An M14 × 2 bolt, 150 mm long and threaded to its head, carries one side of a motorcycle wheel and is screwed in and out by hand through a 2.5 mm mild steel wall. This part guides the bolt from behind the wall, at a 17 mm hole. The wheel hangs 200 N on the bolt up to 95 mm in front of the wall and pushes it back with 110 N. A cone on the bolt's end stops against the wall's front face, which must stay clear. Behind the wall there is a channel 95 mm wide and about 38 mm deep, painted after assembly. 6,000 a year are wanted.

The load is mostly a moment, 200 N × 95 mm = 19 N m, and the thin wall has to take it. A plain 22 mm hub would press on the wall with a couple of about 860 N; a 35 mm flange lowers that to about 540 N and spreads it. The flange is 4 mm thick and gives a long edge for a fillet weld.

S235 is chosen because it welds to the wall without trouble. Hub, thread, flange seat and pilot are turned in one chucking, so the bolt stands square to the wall.

The 16.7 mm pilot centres the nut in the 17 mm hole. It is 2 mm long, so it ends 0.5 mm below the front face and the cone stops on the wall itself. With the 13 mm behind the wall it makes 15 mm of M14 thread. That is short for such an overhang, and the bolt will droop by its thread play.

The part in FreeCAD (millimetres):

```python
"""Centre nut."""

import FreeCAD as App
import Part
from FreeCAD import Vector

BOLT_D = 14
CENTRE_NUT_D, CENTRE_NUT_H, NUT_PILOT_D, NUT_PILOT_H = 22, 13, 16.7, 2  # inside the channel
NUT_FLANGE_D, NUT_FLANGE_H = 35, 4  # spreads the bolt's bending moment over the web

flange = Part.makeCylinder(NUT_FLANGE_D / 2, NUT_FLANGE_H)
body = Part.makeCylinder(CENTRE_NUT_D / 2, CENTRE_NUT_H)
pilot = Part.makeCylinder(NUT_PILOT_D / 2, NUT_PILOT_H, Vector(0, 0, -NUT_PILOT_H))
bore = Part.makeCylinder(
    BOLT_D / 2,  # tapped M14
    NUT_PILOT_H + CENTRE_NUT_H,
    Vector(0, 0, -NUT_PILOT_H),
)

nut = flange.multiFuse([body, pilot]).cut(bore).removeSplitter()

result = nut
Part.show(result)
```
